This ring closes the top of a gas-charged damper and carries the rod's seal. Its underside is the datum.

- It drops into a bored steel mouth of 47 mm. The tube's end is then rolled in over it, down to a 38 mm opening, with an inside corner radius of 2.25 mm.
- Below: a rod guide pushes up on it between 30 and 38.5 mm diameter, with up to 8.7 kN.
- Outside 38.5 mm, an O-ring of 41.5 x 3 mm is squeezed between the guide's bevel, this ring's underside and the tube, and keeps oil and gas in.
- Above: a plastic cap's foot, 27 to 36 mm across, presses down on it with up to 4.4 kN.
- A 14 mm rod passes through, with a rubber seal moulded onto this ring round the rod.
- Oil and gas below, damp air above.
- Make 200,000 a year.

The guide pushes up at about 17 mm radius and the rim holds at about 21 mm, so the ring is twisted inside out by 8.7 kN on a 4 mm lever. For a flat ring the stress at the bore is 6Fa / (2π t² r ln(R/r)). With 4 mm of thickness and a 20 mm bore that is about 245 MPa. At 3 mm it would be about 435 MPa, above the yield of S355, so I choose 4 mm.

The 20 mm bore leaves 3 mm round the rod for the seal's rubber. The outside is 46.85 mm, which centres the ring in the mouth with 0.15 mm of play.

It is stamped from S355 strip. The upper outer edge is then turned to a 2.25 mm radius, so that the tube can be rolled snugly over it. The lower edge stays square, to back the O-ring at the gap to the tube.

The model, in CadQuery:

```python
"""Seal washer."""

import cadquery as cq

TUBE_D = 50
RIM_T = 1.5
RIM_R = 1.5 * RIM_T
MOUTH_D = TUBE_D - 2 * RIM_T
WASHER_D, WASHER_BORE, WASHER_T = MOUTH_D - 0.15, 20, 4  # the bored mouth centres washer and guide alike


def ring(outside, bore, height):
    return cq.Workplane("XY").circle(outside / 2).circle(bore / 2).extrude(height)


result = (
    ring(WASHER_D, WASHER_BORE, WASHER_T)
    .faces(">Z")
    .edges(cq.selectors.RadiusNthSelector(-1))
    .fillet(RIM_R)  # the rim is rolled over this
)
```
